- Holds the seed for one row of a flying rice seeder: 1.7 kg of coated seed, about 1.8 litres with the space under its roof.
- Datum: on the flat top of the metering housing below, at mid-width, 62 mm forward of its back; x across, y to the rear, z up.
- Seed leaves through a port 38 × 19 mm, centred at (−3.5, 32), with a foam gasket 1.5 mm thick round it that should be squeezed to 1 mm.
- Four 2.9 mm tapping screws come up from the housing at x = ±20, y = −78 and 54.
- A roof is bonded over the top. Its skirt is 86.4 × 180.4 mm inside, centred above the datum, and covers z = 175 to 189.
- The full row hangs from the roof: 80 N in a hard landing.
- The bin must fit through an opening 130 mm wide.
- It must empty by gravity, in sun and rain. Yearly need: 150.

Emptying without help sets the inside. The floor falls to the port from wall to wall, at 55 degrees at the sides and rear. The long front slope has 42 degrees, because 55 there would cost about 0.2 litres.

ASA stands sun and rain, and 150 a year do not pay for a mould, so the bin is filament printed, standing. The slopes are steep enough to print without support, and the hollow under them stays open below. Only the base, 1 mm up on its bosses, needs a thin support.

The walls are 1.2 mm. At the neck they have about 490 mm² of section, so 80 N gives under 0.2 MPa. Bulging matters more than strength, so a thin web ties the two long walls together at mid-length. Its underside rises at 45 degrees to a flat of only 8 mm, which prints as a bridge.

The screw bosses stand 1 mm below the floor. They stop on the housing, and so set the gasket's squeeze however hard the screws are driven.

CAD program (build123d, mm):

```python
"""Bin. 1.8 litres. Its floor slopes to the outlet from wall to wall, and the hollow under that is open below.
It stands on four pads, which set how far the gasket is squeezed."""

from math import radians, sin, tan
from build123d import *

TAP_PILOT = 2.3
TAPER = tan(radians(1))  # lean of the bin's front
GASKET_SEAT = 1
BIN_FRONT, BIN_R, BIN_EAVE, BIN_H, BIN_WALL = -90, 4, 190, 220, 1.2
BIN_RIM = BIN_EAVE - BIN_WALL
BIN_ROWS = [(GASKET_SEAT, 27.5, 62), (75, 29, 74), (92, 31, 77), (132, 41, 87), (148, 42, 89), (BIN_RIM, 43, 90)]
OUTLET, OUTLET_AT = (38, 19), (-3.5, 32)
HOPPER_FRONT, HOPPER_SIDES = 42, 55  # slopes of the bin's floor
BIN_TIE_Z, BIN_TIE_SPAN = (120, 126), 8  # an arched tie between its walls
BIN_SCREWS, BIN_BOSS_D, BIN_BOSS_H = [(x, y) for x in (-20, 20) for y in (-78, 54)], 6.4, 10.5
CUT, KEEP = Mode.SUBTRACT, Mode.INTERSECT


def studs(d, z0, z1, places=((0, 0),), mode=Mode.ADD):
    """Round bosses or holes along z."""
    with Locations(*[(x, y, (z0 + z1) / 2) for x, y in places]):
        Cylinder(d / 2, abs(z1 - z0), mode=mode)


def block(xs, ys, zs, mode=Mode.ADD):
    """A square block or pocket between pairs of faces."""
    with Locations((sum(xs) / 2, sum(ys) / 2, sum(zs) / 2)):
        Box(*(abs(b - a) for a, b in (xs, ys, zs)), mode=mode)


def window(xs, ys, radius, mode=CUT):
    """A rounded rectangle in a sketch."""
    with Locations((sum(xs) / 2, sum(ys) / 2)):
        RectangleRounded(abs(xs[1] - xs[0]), abs(ys[1] - ys[0]), radius, mode=mode)


def section(z, xs, ys, radius):
    """A level, rounded section for a loft."""
    with BuildSketch(Plane.XY.offset(z)) as level:
        window(xs, ys, radius, Mode.ADD)
    return level.sketch


def outlet(grow=0):
    """The bin's outlet as x and y ranges."""
    return [(at - size / 2 - grow, at + size / 2 + grow) for at, size in zip(OUTLET_AT, OUTLET)]


def bin_body(inset):
    """The funnel, or with an inset the room in it."""
    rows = [(BIN_ROWS[0][0] + inset, *BIN_ROWS[0][1:]), *BIN_ROWS[1:]]
    with BuildPart() as body:
        loft([section(z, (inset - w, w - inset), (BIN_FRONT + (BIN_RIM - z) * TAPER + inset, back - inset), BIN_R - inset) for z, w, back in rows], ruled=True)
        fillet(body.edges().group_by(Axis.Z)[0], 2.3 - inset)
    return body.part


def hopper(wall):
    """The room above the bin's sloping floor, with so much wall round it."""
    floor = GASKET_SEAT + BIN_WALL

    def slope(start, s, angle):
        foot = start + s * wall / sin(radians(angle))
        return [(foot, -1), (foot, floor), (foot + s * BIN_H / tan(radians(angle)), floor + BIN_H)][::s]

    with BuildPart() as body:
        for plane, (near, far), angle, mode in zip((Plane.XZ, Plane.YZ), outlet(), (HOPPER_SIDES, HOPPER_FRONT), (Mode.ADD, KEEP)):
            with BuildSketch(plane):
                Polygon(*slope(far, 1, HOPPER_SIDES), *slope(near, -1, angle), align=None)
            extrude(amount=100, both=True, mode=mode)
    return body.part


(low, high), w = BIN_TIE_Z, BIN_ROWS[-1][1]
side = [(BIN_TIE_SPAN / 2, low), (w, low - w + BIN_TIE_SPAN / 2), (w, high)]
with BuildPart() as above:
    add(bin_body(BIN_WALL))
    add(hopper(0), mode=KEEP)
    with BuildSketch(Plane.XZ):
        Polygon(*side, *[(-x, z) for x, z in reversed(side)], align=None)
    extrude(amount=BIN_WALL / 2, both=True, mode=CUT)
with BuildPart() as below:
    add(bin_body(BIN_WALL))
    add(hopper(BIN_WALL), mode=CUT)
with BuildPart() as shell:
    add(bin_body(0))
    add([above.part, below.part], mode=CUT)
    for xs, ys in (((-22, 22), (-71, 14)), ((-14, 14), (48, 58))):
        extrude(section(0, xs, ys, 4), GASKET_SEAT + BIN_WALL, mode=CUT)
    studs(BIN_BOSS_D, 0, BIN_BOSS_H, BIN_SCREWS)
    studs(TAP_PILOT, 0, BIN_BOSS_H - 1.5, BIN_SCREWS, CUT)
    block(*outlet(), (0, GASKET_SEAT + BIN_WALL), CUT)

result = shell.part
```
